- Closes the plastic front of a drive tray against radio noise and grounds it to the bay's roof.
- Datum: tray's middle (x), rear plane of the front (forward), bay floor (up).
- Plastic front: 107.8 wide, 12.2 deep, 0.9 to 26.4 up. Bay roof: 27.0 up.
- Its top has five pockets, 0.3 deep and 5 wide, at 18.5 pitch about the middle.
- Its underside has four barbs, 4 wide and 0.5 deep, at x ±9.25 and ±27.75, catching faces 6.92 forward.
- Air vents ahead: 4.3 square at 5.6 pitch, rows 8.05, 13.65 and 19.25 up, columns from x -45.8 to 27; the first three columns have only the lowest row. The plastic behind them is open from x -36.8 to 30. Openings 6 mm at most.
- Screws of 2.2 pass at x -40.3 (8.5 and 18.7 up) and x 27.5 (8.5 up).
- A steel claw, 22.8 to 24.0 up, needs the space left of x -46.5; light guides, 2.6 high at 9.35 and 17.95 up, need it right of x 50.3.
- A hinge pin of 2.5, at x -48 and 6.92 forward, stands 0.85 out of the underside. Its head is level with the plastic's top and must be covered.
- Need: 200,000 a year.

Only 0.6 mm lies between the plastic and the bay's roof, so both the sheet and its springs have to be thin. I use one piece of hard 301 strip, 0.08 thick, from a progressive die. It wraps the front's back, top and underside and snaps over the four barbs, with no screw of its own.

Five fingers, 4.4 wide, are cut free from the top and arched to a 7 mm radius. They stand about 1.1 proud, and the roof presses them down by half of that. Their tips slide in the pockets, so they can't catch when the tray is pushed in.

The back plate has 33 holes, 4.6 square, in line with the vents. That is 0.3 larger than the vents, so a small misfit doesn't choke the air, and leaves webs of 1.0. Corners of 0.7 keep the holes to 5.9 across; with corners of 0.4 they would measure 6.2 and miss the limit of 6. The claw has a slot from 22.4 to 24.4 up, and the light guides have two notches 3.4 high at 9.35 and 17.95 up. One plain cut at each end would be 21.6 high, far over the limit. The claw's slot measures 5.2 across its corners, but it is open at the plate's end, and so it is the plate's weakest place against noise. Below it the lever's stop swings past only 0.12 ahead of the plate, which must lie flat there. Bends have an inside radius of six thicknesses.

CAD program (FreeCAD, mm):

```python
"""EMI shield. y = 0 is its own back, 0.08 behind the plastic front's rear plane; y runs rearward, z up from the bay floor."""

from math import hypot, tan
import FreeCAD as App
import Part
from FreeCAD import Vector

SHIELD_T, SHIELD_X, SHIELD_Y = 0.08, 51.3, -10.9
BEZEL_Z = (0.9, 26.4)
CHEEK_X = 50.3
MID = sum(BEZEL_Z) / 2
CLAW_Z = (22.8, 24.0)
LENS_Z, LENS_H = (MID + 4.3, MID - 4.3), 2.6  # the light guides' front ends
AIR_X = (-37.6, -15, 7.4, 24.7)
BOSSES = {-1: (-40.3, 8.5), 1: (27.5, 8.5), 0: (-40.3, 18.7)}
FINGER_PITCH, FINGER_Y, FINGER_W, FINGER_R, FINGER_POCKET = 18.5, (-9.5, -5.3, -1.1), 4.4, 7, 0.3  # y: root, crown and tip
FINGER_X = [FINGER_PITCH * i for i in range(-2, 3)]
BARB_X, BARB_Y, BARB_W, BARB_L = [x + FINGER_PITCH / 2 for x in FINGER_X[:-1]], -7, 4, 2.5  # midway between the fingers
VENT, VENT_PITCH, VENT_X, VENT_COLUMNS, LABEL_COLUMNS = 4.3, 5.6, -45.8, 14, 3
VENTS = [(VENT_X + i * VENT_PITCH, MID + j * VENT_PITCH) for i in range(VENT_COLUMNS) for j in (-1, 0, 1) if j < 0 or i >= LABEL_COLUMNS]
PIVOT = (-48, -7)
HINGE_D = 2.5
Y, Z = Vector(0, 1, 0), Vector(0, 0, 1)


def about(middle, size):
    return middle - size / 2, middle + size / 2


def block(x0, x1, y0, y1, z0, z1):
    """A box between its limits."""
    return Part.makeBox(x1 - x0, y1 - y0, z1 - z0, Vector(x0, y0, z0))


def edges_along(shape, axis):
    """The straight edges parallel to an axis."""
    return [e for e in shape.Edges if isinstance(e.Curve, Part.Line) and abs(e.Curve.Direction.dot(axis)) > 0.999]


def rounded(shape, axis, r):
    """The shape with all its edges along an axis filleted."""
    return shape.makeFillet(r, edges_along(shape, axis))


def bent(points, t, r):
    """The section of a strip t thick along a middle line, with bends of inside radius r (one for each)."""
    points = [Vector(0, *p) for p in points]
    along = [(q - p).normalize() for p, q in zip(points, points[1:])]
    across = [Vector(0, -u.z, u.y) * (t / 2) for u in along]
    left, right = [points[0] + across[0]], [points[0] - across[0]]
    for i, radius in enumerate(r):
        angle = along[i].getAngle(along[i + 1])
        setback = (radius + t / 2) * tan(angle / 2)
        start = points[i + 1] - along[i] * setback
        end = points[i + 1] + along[i + 1] * setback
        middle = (start + end) * 0.5 + (along[i] - along[i + 1]) * ((radius + t / 2) * tan(angle / 4) / 2)
        out = (across[i] + across[i + 1]).normalize() * (t / 2)
        left += [start + across[i], middle + out, end + across[i + 1]]
        right += [start - across[i], middle - out, end - across[i + 1]]
    left.append(points[-1] + across[-1])
    right.append(points[-1] - across[-1])

    section = [Part.LineSegment(left[i], right[i]) for i in (0, -1)]
    for side in (left, right):
        # Straights and bends take turns
        section += [Part.LineSegment(side[i], side[i + 1]) for i in range(0, len(side) - 1, 3)]
        section += [Part.Arc(*side[i:i + 3]) for i in range(1, len(side) - 2, 3)]
    edges = Part.sortEdges([s.toShape() for s in section])[0]
    return Part.Face(Part.Wire(edges))


t, h = SHIELD_T, SHIELD_T / 2
z0, z1, (root, crown, tip) = BEZEL_Z[0] - h, BEZEL_Z[1] + h, FINGER_Y
section = bent([(SHIELD_Y, z1), (-h, z1), (-h, z0), (SHIELD_Y + 1.5, z0)], t, (6 * t, 6 * t))
shield = section.translated(Vector(-SHIELD_X, 0, 0)).extrude(Vector(2 * SHIELD_X, 0, 0))
shield = shield.makeFillet(1.5, [e for e in edges_along(shield, Z) if e.CenterOfMass.y < SHIELD_Y + 0.1])

# The perforated plate, with a slot for the claw and notches for the light guides, all within 6 mm across; and the openings for barbs and hinge pin
vents = [(x, z) for x, z in VENTS if x > AIR_X[0] and hypot(x - BOSSES[1][0], z - BOSSES[1][1]) > VENT]
openings = [rounded(block(*about(x, VENT + 0.3), -t, 0, *about(z, VENT + 0.3)), Y, 0.7) for x, z in vents]
openings += [Part.makeCylinder(1.4, t, Vector(x, -t, z), Y) for x, z in BOSSES.values()]
for x0, x1, low, high in (
    (-2 * SHIELD_X, PIVOT[0] + 1.5, CLAW_Z[0] - 0.4, CLAW_Z[1] + 0.4),
    *[(CHEEK_X, 2 * SHIELD_X, *about(z, LENS_H + 0.8)) for z in LENS_Z],
):
    openings.append(rounded(block(x0, x1, -t, 0, low, high), Y, 0.5))
for x in BARB_X:
    openings.append(block(*about(x, BARB_W + 0.4), BARB_Y - 0.05, BARB_Y + BARB_L + 0.2, 0, MID))
openings.append(
    rounded(block(-2 * SHIELD_X, PIVOT[0] + HINGE_D, 2 * SHIELD_Y, PIVOT[1] + HINGE_D, 0, MID), Z, 0.5)
)
shield = shield.cut(openings)

# Five arched fingers, each behind a notch; their tips slide in the bezel's pockets, and they spring back from flat
top = z1 + h
finger = bent(
    [(root - 0.5, z1), (root + 0.4, z1), (crown, z1 + 2.1), (tip, z1 - FINGER_POCKET)], t, (0.8, FINGER_R)
).translated(Vector(-FINGER_W / 2, 0, 0)).extrude(Vector(FINGER_W, 0, 0))
notches, fingers = [], []
for x in FINGER_X:
    notches.append(block(*about(x, FINGER_W + 0.6), root, 1, top - 2, top))
    notches.append(block(*about(x, FINGER_W), SHIELD_Y, SHIELD_Y + 0.8, top - 2, top))
    fingers.append(finger.translated(Vector(x, 0, 0)))
shield = shield.cut(notches).multiFuse(fingers).removeSplitter()

result = shield
Part.show(result)
```
